In a storage bed that lifts on gas springs, a safety prop and the spring's lower eye turn on one common pin, and if the gas is lost the prop brings the platform's weight down onto it. The pin stands on a 5 mm steel plate with an 8.2 mm hole and 20 mm free behind. The prop is 19 mm wide with an 8.2 mm bore, straddles the 10 mm eye (bore 8.1 mm), and both are centred 21 mm in front of the plate. Daily load is 900 N from the spring; with the gas gone it is 1.5 kN through the prop, and 2.7 kN if someone also pulls the bed down. Spring and prop must come off with a spanner. 1200 a year.

The 8.1 bore fixes the journal at 7.9, so strength has to come from the steel. At 2.7 kN the root sees 2700 x 9.8 / 48.4 = 550 MPa, beyond mild steel and S355. I take 42CrMo4 bar, bought quenched and tempered to 30 HRC, and turn it with no heat treatment afterwards.

At that hardness a tail would split if it were spun over. Instead it is an M8 thread 16 long, which leaves 11 behind the plate for a lock nut. The collar is left as 16 mm hexagon bar, so a spanner holds the stud while the nut is tightened. It is 11.2 long, to bring the prop onto its line, and its seat on the plate turns the bending into a pull of 2700 x 21 / 8 = 7.1 kN in the tail.

The journal is 19.6 long, 0.6 more than the prop, so both parts still swing when the M6 front nut is tight. Zinc plating finishes it.

The part in OpenSCAD (millimetres):

```openscad
// Prop stud. Too hard to be spun over: a lock nut holds it to the plate, and its collar takes a spanner.

$fn = 96;
eps = 0.01;

BOSS_L = 20;
HINGE_T = 5;
TAIL_D = 8;
PLAY = 0.3;
RAIL_FACE = BOSS_L + HINGE_T;  // the plate's front; this and SPRING_DEPTH count from the frame's post, 20 behind the plate
SPRING_DEPTH = 46;
STUD_D = 7.9;
COLLAR_D = 16;  // across flats
STUD_THREAD = 6;
STUD_THREAD_L = 11;
PROP_TAIL_L = 16;  // the M8 end, which passes through the plate and takes the lock nut behind it
PROP_TAIL_CHAMFER = 0.9;
PROP_W = 19;

// Collar and journal of a stud that stands on that face and carries something of that width.
function stud_sizes(face, width) =
    [SPRING_DEPTH - width / 2 - PLAY - face, width + 2 * PLAY];

PROP_STUD = stud_sizes(RAIL_FACE, PROP_W);

// The journal for the spring's eye, and the thread for its nut.
module stud_pin(collar, journal) {
    shoulder = collar + journal;
    top = shoulder + STUD_THREAD_L;
    relief_r = STUD_THREAD / 2 - 0.7;
    chamfer = 0.7;

    rotate_extrude()
        polygon([
            [0, 0],
            [STUD_D / 2, 0],
            [STUD_D / 2, shoulder],
            [relief_r, shoulder],  // thread relief
            [relief_r, shoulder + 2],
            [STUD_THREAD / 2, shoulder + 2],  // M6
            [STUD_THREAD / 2, top - chamfer],
            [STUD_THREAD / 2 - chamfer, top],
            [0, top]
        ]);
}

module tail() {
    rotate_extrude()
        polygon([
            [0, -PROP_TAIL_L],
            [TAIL_D / 2 - PROP_TAIL_CHAMFER, -PROP_TAIL_L],
            [TAIL_D / 2, -PROP_TAIL_L + PROP_TAIL_CHAMFER],
            [TAIL_D / 2, eps],  // M8
            [0, eps]
        ]);
}

module stud() {
    union() {
        cylinder(d = COLLAR_D / cos(30), h = PROP_STUD[0], $fn = 6);
        stud_pin(PROP_STUD[0], PROP_STUD[1]);
        tail();
    }
}

stud();
```
